- Holds one end of a film roller in a sheet-metal frame; the same piece serves top and bottom.
- Bearing: 6202, 15 × 35 × 11. Its inner ring is tight on the shaft. The top one must be free to move 1.5 lengthwise.
- The sheet is 3 thick below and 4 above, with a 40.2 hole and three 4.5 holes on a 51 circle.
- From the sheet's inner face, the 50 mm roller starts at 13 below and 10 above.
- On the outside above, a gear hub 24 across turns from 3 off the sheet, and the gear's body from 7.
- Radial load up to 500 N, 525 rpm.
- Clean, dry, some grease. 600 a year.

Two ends with different sheets and one common housing: the flange goes on the outside of the sheet and a 40 mm spigot through its hole, so sheet thickness doesn't matter.

It is turned from 6061 in two set-ups and tapped. Under 500 N the seat sees 500 / (35 × 11) = 1.3 MPa, so aluminium will do.

The seat is 35.03 mm, a sliding fit, because the shaft carries the pressed ring. It is 13 mm deep for an 11 mm bearing. The top bearing can thus stand 1.5 mm off its shoulder, and the roller never jams between its ends.

A 2 mm lip with a 30 mm opening holds the outer ring and lets the 24 mm gear hub turn inside it. The flange is 5 mm, which stays 2 mm under the gear and gives three M4 screws their thread. Overall length is 15 mm, so the spigot ends 4 mm or more short of the roller.

CAD program (CadQuery, mm):

```python
"""Bearing housing. z = 0 is the flange's outer face, and the spigot points up, as at the roller's lower end; the top one is turned over."""

from math import cos, radians, sin
import cadquery as cq


def polar(r, angle, centre=(0, 0)):
    return (centre[0] + r * cos(radians(angle)), centre[1] + r * sin(radians(angle)))


BREAK = 0.5  # lead-in on turned ends
SLIDING = 0.03
BIG_BEARING = (15, 35, 11, 21.4)
HOUSING_D, HOUSING_FLANGE, HOUSING_SPIGOT, HOUSING_L, HOUSING_MOUTH, HOUSING_LIP = 60, 5, 40, 15, 30, 2
HOUSING_SCREWS = [polar(25.5, 30 + 120 * k) for k in range(3)]


def turned(profile):
    """Revolves (diameter, z) points about z."""
    return cq.Workplane("XZ").polyline([(d / 2, z) for d, z in profile]).close().revolve(360, (0, 0), (0, 1))


HOUSING = [(HOUSING_D, 0), (HOUSING_D, HOUSING_FLANGE), (HOUSING_SPIGOT, HOUSING_FLANGE), (HOUSING_SPIGOT, HOUSING_L - BREAK), (HOUSING_SPIGOT - 2 * BREAK, HOUSING_L)]
HOUSING_FIT = BIG_BEARING[1] + SLIDING
HOUSING_BORE = [(HOUSING_MOUTH, 0), (HOUSING_MOUTH, HOUSING_LIP), (HOUSING_FIT, HOUSING_LIP), (HOUSING_FIT, HOUSING_L - BREAK), (HOUSING_FIT + 2 * BREAK, HOUSING_L)]

screw_holes = cq.Workplane("XY").pushPoints(HOUSING_SCREWS).circle(4 / 2).extrude(HOUSING_FLANGE)

result = turned(HOUSING + HOUSING_BORE[::-1]).cut(screw_holes)
```
